We need a cover for the wiring opening in the back of a grinder's column, 300 a year. Datum is the opening's centre. The opening is 130 wide and 290 high, in a flat 4 mm wall. Six M4 threads are tapped in that wall at 73 left and right, at heights -145, 0 and +145. A foam gasket, 3 mm thick and pressed to 2, lies round the opening and reaches 16 mm beyond its edge on all sides.

The wall stays flat to 94 either side. A cable gland's body begins 168 above the centre. Grinding dust settles on everything, and none may reach the terminals. The cover carries no load and comes off only for service.

The cover has to press a gasket evenly and otherwise do nothing, so a flat plate is enough. I make it 162 x 322, which backs the foam right to its edge and stays inside the flat wall and under the gland. Corners are rounded to 6 mm.

The sheet is 2 mm DC01, laser-cut and painted, with no folds. Thickness matters between the screws, which stand about 146 apart both ways. Bowing goes with the cube of thickness, so a 1 mm sheet would bow eight times as much there and ease the foam. The six holes are 4.5 for M4, which gives room for the scatter of the tapped holes. They leave 5.7 mm of metal to the side edges.

The part in OpenSCAD (millimetres):

```openscad
// Service cover.

$fn = 96;

THIN = 2;
HATCH_W = 130;
HATCH_H = 290;
HATCH_LAP = 16;
CLEAR_4 = 4.5;

width = HATCH_W + 2 * HATCH_LAP;
height = HATCH_H + 2 * HATCH_LAP;
corner = 6;

module cover() {
    linear_extrude(THIN)
        difference() {
            offset(r = corner)
                square([width - 2 * corner, height - 2 * corner], center = true);
            for (x = [-1, 1], y = [-1, 0, 1])
                translate([x * (HATCH_W + HATCH_LAP) / 2, y * HATCH_H / 2])
                    circle(d = CLEAR_4);
        }
}

cover();
```
